- Holds the mains cable's clamp under the floor of an electrical chassis, at the rear of a machine.
- Datum: underside of the floor, midway between two M4 screws that come down through it, 22 mm apart across the machine.
- Cable clamp: made for a 22.2 mm knockout. The centre of its seat lies 54 mm rearward and 15 mm down; the cable leaves at 45°, rearward and down.
- Its locknut, 25 mm across flats and 3 thick, sits on the inner side.
- The cores rise through an opening in the floor, 36 mm wide, from 19 to 61 mm rearward.
- From 62 mm rearward the bracket is inside a notch of the rear cover, 42 mm wide and centred on the cable.
- Load: a pull on the cable, taken as 100 N along its axis.
- Indoors; 2,000 a year.

The clamp needs a face square to a cable that leaves at 45°, with free space behind it for locknut and cores. I fold a strip into a V under the floor opening. One leg slopes down from the screwed flange, the other rises at a right angle to it and carries the clamp. The cores go up between them, and the locknut clears the bend.

It is laser cut from DC01, bent and powder coated. The pull acts 28 mm from the screws. Beside the two nut holes 25.2 mm of width remain, so in 2.28 mm sheet the stress is 100 × 28 / (25.2 × 2.28² / 6) = about 130 MPa. In 1.52 mm it would be some 290 MPa, and the bracket would bend.

A width of 36 mm leaves 6.9 mm of steel on each side of the knockout and 3 mm to each side of the notch. Clinch nuts in the flange let it be screwed on from inside the chassis.

The part in OpenSCAD (millimetres):

```openscad
// Inlet bracket, in the machine's axes: x runs rearward, z up.
// The brief's datum lies at [186, -55, 515].

$fn = 96;

CHASSIS_Z = 515;
INLET = [240, -55, 500];
INLET_HOLE = 22.2;
INLET_W = 36;
INLET_T = 2.28;
CLINCH_SHANK = 5.4;
SCREW_X = 186;
SCREW_Y = 11;

x = INLET[0];
y = INLET[1];
z = INLET[2];
knee = [x - 15, z - 15];
under = CHASSIS_Z - INLET_T;
shoulder = knee[0] - (under - knee[1]);

// Bends have an inside radius of one thickness.
shoulder_bend = [shoulder - INLET_T * tan(22.5), under - INLET_T];
knee_bend = knee + [0, 2 * INLET_T * sqrt(2)];

function arc(centre, r, from, to, steps = 24) =
    [for (i = [0 : steps])
        let (a = from + (to - from) * i / steps)
        centre + r * [cos(a), sin(a)]];

// The section of the sheet, in x and z.
module section() {
    tip = [x + 13, z + 13];
    polygon(concat(
        [[shoulder - 20, under]],
        arc(shoulder_bend, INLET_T, 90, 45),
        arc(knee_bend, 2 * INLET_T, 225, 315),
        [tip, tip + INLET_T * [-sin(45), cos(45)]],
        arc(knee_bend, INLET_T, 315, 225),
        arc(shoulder_bend, 2 * INLET_T, 45, 90),
        [[shoulder - 20, CHASSIS_Z]]
    ));
}

module bracket() {
    difference() {
        translate([0, y + INLET_W / 2, 0])
            rotate([90, 0, 0])
                linear_extrude(INLET_W)
                    section();

        // cable clamp
        translate(INLET)
            rotate([0, 135, 0])
                translate([0, 0, -3])
                    cylinder(d = INLET_HOLE, h = 4);

        // clinch nuts
        for (side = [-1, 1])
            translate([SCREW_X, y + side * SCREW_Y, CHASSIS_Z - 5])
                cylinder(d = CLINCH_SHANK, h = 10);
    }
}

bracket();
```
